- Central body of a micro steering servo; it locates motor, position sensor and gears. 200,000 a year.
- Datum: body centre, z = 0 at the upper seam. Lower seam z = -10.4. Both covers are 22.8 x 12.2 mm there.
- Motor: 10 mm round, 8 mm over flats facing ±x; axis x = 6.3, front z = -2, boss 4 x 0.4 mm. Stall torque 1 N mm.
- Sensor: 9.6 mm round, flat 4.3 mm toward +x; axis x = -5.3, front z = -2, shaft 1.4 mm.
- Props: two on the bottom cover, 1.2 mm wide, at x = -5.3; they rise along the side walls and hold the sensor against the deck.
- Gear pin: 1.0 mm, x = 0.7, lower end z = -3.1, upper end held in the top cover from z = 9 to 9.9; side load 30 N.
- Wheels above: 9.52 mm on the pin from z = -0.75; 10 mm on the sensor shaft from z = 0.5, which also brings down pushes on the output.
- Board: x = -8.4 to 2.1, 9.8 mm wide, 0.8 thick, top z = -11.25; 1 mm holes at x = -0.3, y = ±3.8.
- Lead collar: 4.1 mm neck, -x end, 0.5 mm above the lower seam.
- Screws: 1.0 mm at (±10, ±4.7).
- Dusty surroundings.

Parts arrive from both ends, so this is an open ABS moulding, cored from both ends, with a 1 mm deck across it. The deck's top lies 1 mm below the upper seam, which gives that height to the gears.

Two pockets lighten the deck between the seats. They end at y = ±2.69, 0.2 mm short of the ribs of the board's pegs. At ±3.15 a corner of each, about 0.2 x 0.26 mm, would lie hidden above a rib, and the lower core couldn't draw.

The motor's seat is 0.06 mm tight, with a tapered lead-in, and its flats take the torque. The sensor's pocket is 0.1 mm clear all round. Four crush ribs bite 0.1 mm into the body, two of them on the flat, so they also set its angle.

The pin's blind hole, in a thicker part of the deck, is 2.3 mm deep and 0.01 mm tight. A 3.5 mm boss round the sensor shaft takes the output's push; it is cut back on one side, where the pin's wheel would hit it.

Four ribs carry the board, and square 0.8 mm pegs crush their corners in its round holes. Stepped lips along much of both seams hold back coarse dust. The screw holes beside the motor open toward it, as only a skin would remain.

The part in CadQuery (millimetres):

```python
"""Middle case."""

import cadquery as cq
from math import atan2, cos, degrees, radians, sin, tan

LENGTH = 22.8
WIDTH = 12.2
CORNER_R = 0.8
MIDDLE_H = 10.4
SEAM_BREAK = 0.1
DRAFT = 0.5
WALL = 1.0
INNER_R = 0.2
LEAD_IN, SHORT_LEAD, LEAD_TAPER = 0.3, 0.2, 30  # chamfers
LIP_PLAY, SLIP_PLAY, CLEAR = 0.05, 0.1, 0.2
DECK_UNDER, DECK_TOP = -2.0, -1.0  # the deck is sunk below the upper seam, which gives the gears their height
SEAT_Z, SEAT_LEAD, SEAT_TAPER = -4.4, 0.6, 7  # mouth of the motor's and the sensor's seats
CRUSH = 0.1
CRUSH_ANGLE = 115
SPIGOT_W, SPIGOT_H = 0.6, 0.3  # lip of the upper seam
TONGUE_W, TONGUE_H, TONGUE_SIDE, TONGUE_END = 0.4, 0.4, 17.0, 6.0  # lip of the lower seam
OUTPUT_X, IDLER_CENTRES = -5.3, 6.0
MOTOR_CENTRES = 5.6
IDLER_X = OUTPUT_X + IDLER_CENTRES
MOTOR_X = IDLER_X + MOTOR_CENTRES
SCREW_X, SCREW_Y, POST_R, POST_BLEND = 10.0, 4.7, 1.4, 0.3
SCREW_D = 1.0
SCREW_CLEAR = 1.1
SCREWS = [(sx * SCREW_X, sy * SCREW_Y) for sx in (-1, 1) for sy in (-1, 1)]
SWELL = 0.04  # the first mesh is nylon: it grows in room air
GEAR_1_FACE, GEAR_1_D = 0.8, 9.52
RUN_PLAY = 0.05  # on the diameter of each gear's bore and of the axles' guides; these core pins hold 0.02
END_PLAY = 0.05
DECK_GAP, WHEEL_GAP = 0.25, 0.45  # the pinions space the wheels; end play and tilt leave 0.1 of that gap
GEAR_1_Z = DECK_TOP + DECK_GAP
GEAR_2_Z = GEAR_1_Z + GEAR_1_FACE + WHEEL_GAP
SEAT_PRESS = 0.06
PIN_PRESS = 0.01
BORE_LEAD = 0.1
PIN_D = 1.0
PIN_Z = -3.1
PIN_BOSS_D, SENSOR_BOSS_D, SENSOR_BOSS_FLAT = 2.3, 3.5, 0.4
MOTOR_D = 10.0
MOTOR_FLATS = 8.0
MOTOR_BOSS_D = 4.0
POT_D = 9.6
POT_FLAT = 4.3
POT_SHAFT_D = 1.4
PROP_W = 1.2
CORE_D = 1.0
COLLAR_H = 2.0
COLLAR_NECK = 4.1
COLLAR_PINCH = 0.3
COLLAR_SEAT, NOTCH_FLARE = 0.5, 10  # it sits so deep in the middle case; the flanks of both notches open out
LEAD_Z = COLLAR_SEAT - MIDDLE_H - (COLLAR_H - COLLAR_PINCH) / 2
BOARD_W = 9.8
BOARD_T = 0.8
BOARD_Z = LEAD_Z - CORE_D / 2
BOARD_LEDGE, RIB_T, REST_X = 0.5, 0.9, -8.0
PEG_X = -0.3
PEG_Y = 3.8
PEG_W = 0.8
PEGS = [(PEG_X, side * PEG_Y) for side in (-1, 1)]


def at(x, z):
    return cq.Workplane("XY", origin=(x, 0, z))


def polar(r, angle):
    return r * cos(angle), r * sin(angle)


def ruled(*sections):
    """A ruled loft through sketches, each given with its x and z."""
    places = [sketch.moved(cq.Location(cq.Vector(x, 0, z))) for sketch, x, z in sections]
    return cq.Workplane("XY").placeSketch(*places).loft(ruled=True)


def bars(rects, start, depth, angle):
    """Rectangles (x, y, length, width) drawn out from the height start on, narrowing as they go; a negative depth goes down."""
    shrink = 2 * abs(depth) * tan(radians(angle))
    solids = [
        cq.Workplane("XY", origin=(x, y, start))
        .rect(length, width)
        .workplane(offset=depth)
        .rect(length - shrink, width - shrink)
        .loft(ruled=True)
        .val()
        for x, y, length, width in rects
    ]
    return cq.Workplane(obj=cq.Compound.makeCompound(solids))


def room_outline(inset=0.0, narrowing=0.0):
    """The room inside the walls, with a screw post in each corner."""
    inset += narrowing
    x, y = SCREW_X - POST_R - inset, SCREW_Y - POST_R - inset
    on_post = cq.selectors.BoxSelector((-x - 0.1, -y - 0.1, -1), (x + 0.1, y + 0.1, 1))
    return (
        cq.Sketch()
        .rect(LENGTH - 2 * (WALL + inset), 2 * y)
        .rect(2 * x, WIDTH - 2 * (WALL + inset))
        .clean()
        .vertices("<X or >X or <Y or >Y")
        .fillet(POST_BLEND - narrowing)
        .reset()
        .vertices(on_post)
        .fillet(POST_R - CLEAR + narrowing)
        .reset()
    )


def room(start, depth, edge_r=0.0, inset=0.0, angle=DRAFT):
    """That room from the height start on, narrowing as it goes; a negative depth goes down. edge_r rounds its far edge."""
    narrowing = abs(depth) * tan(radians(angle))
    space = ruled((room_outline(inset), 0, start), (room_outline(inset, narrowing), 0, start + depth))
    if edge_r:
        space = space.faces(">Z" if depth > 0 else "<Z").edges().fillet(edge_r)
    return space


def motor_outline(grow=0.0):
    return cq.Sketch().circle(MOTOR_D / 2 + grow).rect(MOTOR_FLATS + 2 * grow, 2 * MOTOR_D, mode="i")


def d_outline(diameter, flat):
    """A circle with one flat, toward +x."""
    return (
        cq.Sketch()
        .circle(diameter / 2)
        .push([(flat + diameter / 2, 0)])
        .rect(diameter, diameter, mode="s")
        .reset()
    )


def collar_notch(start, depth):
    """Cuts the end wall from the height start to depth, up or down; it is as wide as the collar's neck at its floor."""
    floor = COLLAR_NECK / 2
    mouth = floor + abs(depth) * tan(radians(NOTCH_FLARE))
    return (
        cq.Workplane("YZ", origin=(-LENGTH / 2, 0, start))
        .polyline([(-mouth, 0), (mouth, 0), (floor, depth), (-floor, depth)])
        .close()
        .extrude(WALL + CLEAR, both=True)
    )


def tongue_rects():
    """The lip of the lower seam: along both sides, with a gap at each prop, and along the motor's end."""
    y = (WIDTH - 2 * WALL + TONGUE_W) / 2
    gap = PROP_W / 2 + CLEAR
    spans = [(-TONGUE_SIDE / 2, OUTPUT_X - gap), (OUTPUT_X + gap, TONGUE_SIDE / 2)]
    sides = [((a + b) / 2, side * y, b - a, TONGUE_W) for a, b in spans for side in (-1, 1)]
    return sides + [(LENGTH / 2 - WALL + TONGUE_W / 2, 0, TONGUE_W, TONGUE_END)]


def board_ribs(out, to_posts=False):
    """Four ribs that reach over the board's long edges, and by out beyond its sides; to_posts runs the first two on into the screw posts."""
    places = [REST_X, PEG_X, REST_X - RIB_T / 2] if to_posts else [REST_X, PEG_X]
    return [
        (x, side * (BOARD_W - BOARD_LEDGE + out) / 2, RIB_T, BOARD_LEDGE + out)
        for x in places
        for side in (-1, 1)
    ]


slope = tan(radians(DRAFT))
seat_grow = SEAT_LEAD * tan(radians(SEAT_TAPER)) - SEAT_PRESS / 2
case = (
    at(0, -MIDDLE_H)
    .sketch()
    .rect(LENGTH, WIDTH)
    .vertices()
    .fillet(CORNER_R)
    .finalize()
    .extrude(MIDDLE_H, taper=DRAFT)
    .faces("<Z")
    .edges()
    .chamfer(SEAM_BREAK)
)

# Everything from here on is inside
case = case.cut(room(-MIDDLE_H, MIDDLE_H + SEAT_Z))

# Lip of the upper seam and the well inside it; both give way to gear 1
case = case.union(room(0, SPIGOT_H, inset=LIP_PLAY, angle=SEAT_TAPER))
case = case.cut(room(SPIGOT_H, DECK_TOP - SPIGOT_H, INNER_R, LIP_PLAY + SPIGOT_W))
case = case.cut(at(IDLER_X, DECK_TOP).circle(GEAR_1_D / 2 + SWELL + CLEAR).extrude(-DECK_TOP))
case = case.cut(at(IDLER_X, 0).rect(GEAR_1_D / 2 + SWELL, WIDTH).extrude(SPIGOT_H))

# Two pockets core out the deck between the seats; they end short of the peg ribs below, so that the core can draw
left, right = OUTPUT_X + POT_FLAT + WALL, MOTOR_X - MOTOR_FLATS / 2 - WALL
peg_rib_l = BOARD_W - 2 * PEG_Y - BOARD_LEDGE
inner, outer = PIN_D / 2 + WALL, PEG_Y - peg_rib_l / 2 - slope * (SEAT_Z - BOARD_Z) - CLEAR
pockets = [((left + right) / 2, side * (inner + outer) / 2, right - left, outer - inner) for side in (-1, 1)]
case = case.cut(bars(pockets, SEAT_Z, DECK_UNDER - SEAT_Z, DRAFT))

# Motor: push-fit seat, its lead-in, and its way past the screw posts
case = case.cut(at(MOTOR_X, SEAT_Z).placeSketch(motor_outline(-SEAT_PRESS / 2)).extrude(DECK_UNDER - SEAT_Z))
way = (
    (-MIDDLE_H, seat_grow + (MIDDLE_H + SEAT_Z) * slope),
    (SEAT_Z, seat_grow),
    (SEAT_Z + SEAT_LEAD, -SEAT_PRESS / 2),
)
case = case.cut(ruled(*[(motor_outline(grow), MOTOR_X, z) for z, grow in way]))
case = case.cut(at(MOTOR_X, DECK_UNDER).circle((MOTOR_BOSS_D + RUN_PLAY) / 2).extrude(DECK_TOP - DECK_UNDER))
case = case.cut(
    cq.Solid.makeCone(MOTOR_BOSS_D / 2 + BORE_LEAD, MOTOR_BOSS_D / 2, BORE_LEAD, cq.Vector(MOTOR_X, 0, DECK_UNDER))
)

# Potentiometer: four crush ribs grip it, two of them on its flat, which clocks it
crush_ribs = [(POT_FLAT + SLIP_PLAY, side * POT_D / 6) for side in (-1, 1)]
crush_ribs += [polar(POT_D / 2 + SLIP_PLAY, side * radians(CRUSH_ANGLE)) for side in (-1, 1)]
pot_seat = (
    d_outline(POT_D + 2 * SLIP_PLAY, POT_FLAT + SLIP_PLAY)
    .push(crush_ribs)
    .circle(SLIP_PLAY + CRUSH, mode="s")
    .reset()
)
pot_way = d_outline(POT_D + 2 * SHORT_LEAD, POT_FLAT + SHORT_LEAD)
case = case.cut(at(OUTPUT_X, SEAT_Z).placeSketch(pot_seat).extrude(DECK_UNDER - SEAT_Z))
case = case.cut(at(OUTPUT_X, SEAT_Z).placeSketch(pot_way).extrude(SEAT_LEAD, taper=LEAD_TAPER))

# Thrust bosses of gears 1 and 2; gear 2's also takes a push on the output, and is cut back where gear 1 runs
case = case.union(at(IDLER_X, DECK_TOP).circle(PIN_BOSS_D / 2).extrude(GEAR_1_Z - END_PLAY - DECK_TOP))
case = case.union(
    at(OUTPUT_X, DECK_TOP)
    .placeSketch(d_outline(SENSOR_BOSS_D, SENSOR_BOSS_FLAT))
    .extrude(GEAR_2_Z - END_PLAY - DECK_TOP)
)
case = case.cut(at(OUTPUT_X, DECK_UNDER).circle((POT_SHAFT_D + RUN_PLAY) / 2).extrude(GEAR_2_Z - DECK_UNDER))
case = case.cut(
    cq.Solid.makeCone(POT_SHAFT_D / 2 + LEAD_IN, POT_SHAFT_D / 2, LEAD_IN, cq.Vector(OUTPUT_X, 0, DECK_UNDER))
)
pin_top = GEAR_1_Z - END_PLAY
case = case.cut(at(IDLER_X, PIN_Z).circle((PIN_D - PIN_PRESS) / 2).extrude(pin_top - PIN_Z))
case = case.cut(
    cq.Solid.makeCone(PIN_D / 2 - PIN_PRESS, PIN_D / 2 + SHORT_LEAD, LEAD_IN, cq.Vector(IDLER_X, 0, pin_top - LEAD_IN))
)

# Lip of the lower seam, and the collar's seat
case = case.union(bars(tongue_rects(), -MIDDLE_H, -TONGUE_H, SEAT_TAPER / 2))
case = case.cut(collar_notch(-MIDDLE_H, COLLAR_SEAT))

# The board lies on four ribs, and is pushed onto the pegs of two of them
case = case.union(bars(board_ribs(TONGUE_W, True), -MIDDLE_H, MIDDLE_H + SEAT_Z, -DRAFT))
case = case.union(bars(board_ribs(TONGUE_W), -MIDDLE_H, -TONGUE_H, DRAFT))
case = case.union(bars(board_ribs(0), -MIDDLE_H, BOARD_Z + MIDDLE_H, DRAFT))
case = case.union(bars([(x, y, RIB_T, peg_rib_l) for x, y in PEGS], BOARD_Z, SEAT_Z - BOARD_Z, -DRAFT))
case = case.union(at(0, BOARD_Z - BOARD_T).pushPoints(PEGS).rect(PEG_W, PEG_W).extrude(BOARD_T))
case = case.union(bars([(x, y, PEG_W, PEG_W) for x, y in PEGS], BOARD_Z - BOARD_T, -LEAD_IN, LEAD_TAPER))

# the potentiometer's way past the ribs
widening = (SEAT_Z - BOARD_Z) * slope
pot_way_end = d_outline(POT_D + 2 * (SHORT_LEAD + widening), POT_FLAT + SHORT_LEAD + widening)
case = case.cut(ruled((pot_way_end, OUTPUT_X, BOARD_Z), (pot_way, OUTPUT_X, SEAT_Z)))

# drafted from both ends
for x, y in SCREWS:
    for turn in (1, -1):
        case = case.cut(
            cq.Solid.makeCone(
                SCREW_CLEAR / 2,
                SCREW_CLEAR / 2 + slope * MIDDLE_H / 2,
                MIDDLE_H / 2,
                cq.Vector(x, y, -MIDDLE_H / 2),
                cq.Vector(0, 0, turn),
            )
        )

# Opens the two screw holes beside the motor toward it, where only a skin would part them from its way
screw_window = bars([(-POST_R / 2, 0, POST_R, SCREW_D)], -MIDDLE_H, MIDDLE_H / 2, DRAFT)
for x, y in SCREWS:
    if x > 0:
        angle = degrees(atan2(y, x - MOTOR_X))
        case = case.cut(screw_window.rotate((0, 0, 0), (0, 0, 1), angle).translate((x, y, 0)))

result = case
```
